Each handle of a slope mower is a steel tube lying along the side wall of a welded console tray. Two supports under each tube tie it to the tray's floor.

- Tube: 32 mm outside with a 2.5 mm wall, its axis 43 mm above the floor.
- The side wall's inner face stands 1.5 mm inward of the tube's axis and reaches up to the tube. Wall and floor meet in a bend of 3 mm inside radius.
- The two supports stand 55 mm apart along the tube. The grip's middle lies 303 mm behind the rear one.
- Load: 250 N down on the grip. If the wall takes nothing, the rear support is pressed with 1.6 kN and the front one pulled with 1.4 kN. The operator also pushes sideways.
- One shape must serve both handles.
- 160 a year.

The load runs from the tube down to the floor, and sideways pushes need a broad foot. A flat triangular plate standing across the tube gives both. It is laser-cut from 4 mm S355 and welded in.

A hollow of 32.1 mm diameter cradles the tube's lower inner quarter, over about 70°. That gives some 20 mm of weld on each face. The tube's 2.5 mm wall allows a throat of 0.7 times that, 1.75 mm. This is 69 mm², so 1.6 kN loads it with 23 MPa. The force runs through the tube's axis, 9.8 mm outward of the weld's middle. That twists the weld with 16 Nm and adds up to 71 MPa at its ends. The sum is at most 94 MPa, under half of the 205 MPa at which S355 yields in shear.

The foot runs 55 mm along the floor, to 62 mm inward of the tube's axis. Its corner next to the wall is cut off by 5 mm, to clear the tray's bend. The plate is flat and alike on both faces, so it can be turned over for the other handle.

The model, in CadQuery:

```python
"""Tube gusset. Its origin is the axis of a handle tube, and x points inward."""

import cadquery as cq

FLOOR_W = -55
FLOOR_T = 3
TUBE_W = -9
TUBE_D = 32
GUSSET_T = 4
GUSSET_L = 62

FLOOR_TOP = FLOOR_W + FLOOR_T

wall, floor = FLOOR_T / 2 + 0.1, FLOOR_TOP - TUBE_W

tube = cq.Workplane("XY").circle((TUBE_D + 0.1) / 2).extrude(GUSSET_T)

result = (
    cq.Workplane("XY")
    .polyline([
        (wall, floor + 5),
        (wall + 5, floor),
        (GUSSET_L, floor),
        (GUSSET_L, floor + 5),
        (TUBE_D / 2 + 4, -4),
        (wall, -4),
    ])
    .close()
    .extrude(GUSSET_T)
    .cut(tube)
)
```
